Please design the static seal between a motor box and its lid. The box sits in a pool robot, 5 m down at most, in chlorinated water of 5 to 45 °C. Motors inside warm the joint.

The box's flange has a groove 4 mm wide and 2.4 mm deep. Its centre line is a rectangle of 101 x 259 mm with corners of 14.5 mm radius. The lid is flat and closes down onto the flange, plastic on plastic, with screws up to 70 mm apart. So the seal must need little force, and it must tolerate small waves in both mouldings. It is laid in by hand before the lid goes on, and must not need gluing or joining. We use 30,000 a year.

A round cord asks for the least closing force, because it touches on a narrow line first. In a groove 2.4 mm deep I choose a 3 mm section. That is squeezed by 0.6 mm, or 20%, which leaves something in hand for waves in the flange.

The section fills 7.1 of the groove's 9.6 mm2. The rubber therefore has room to spread, and the lid still closes plastic on plastic.

It is compression moulded as one endless loop, about 695 mm round, in the groove's own shape. There is no joint to leak, and it lies in place without being stretched round the corners.

The mould parts in the loop's middle plane. Any flash is then on the inner and outer sides, away from the top and bottom lines that seal. NBR suits water at these temperatures, and the lid shades it from the sun.

CAD program (FreeCAD, mm):

```python
"""Box gasket."""

import FreeCAD as App
import Part
from FreeCAD import Vector

BOX_X = 46
BOX_L = 250
BOX_Y = -7
BOX_R = 10
GASKET_OUT = 4.5
GASKET_D = 3


def box_outline(out=0):
    x = BOX_X + out
    y = BOX_L / 2 + out
    r = BOX_R + out
    up = Vector(0, 0, 1)
    wire = Part.Wire([
        Part.makeLine(Vector(x, r - y, 0), Vector(x, y - r, 0)),
        Part.makeCircle(r, Vector(x - r, y - r, 0), up, 0, 90),
        Part.makeLine(Vector(x - r, y, 0), Vector(r - x, y, 0)),
        Part.makeCircle(r, Vector(r - x, y - r, 0), up, 90, 180),
        Part.makeLine(Vector(-x, y - r, 0), Vector(-x, r - y, 0)),
        Part.makeCircle(r, Vector(r - x, r - y, 0), up, 180, 270),
        Part.makeLine(Vector(r - x, -y, 0), Vector(x - r, -y, 0)),
        Part.makeCircle(r, Vector(x - r, r - y, 0), up, 270, 360),
    ])
    return wire.translated(Vector(0, BOX_Y, 0))


def make_box_gasket():
    path = box_outline(GASKET_OUT)
    start = path.Edges[0]
    profile = Part.Wire(Part.makeCircle(
        GASKET_D / 2,
        start.valueAt(start.FirstParameter),
        start.tangentAt(start.FirstParameter),
    ))
    return path.makePipeShell([profile], True, False)


result = make_box_gasket()
Part.show(result)
```
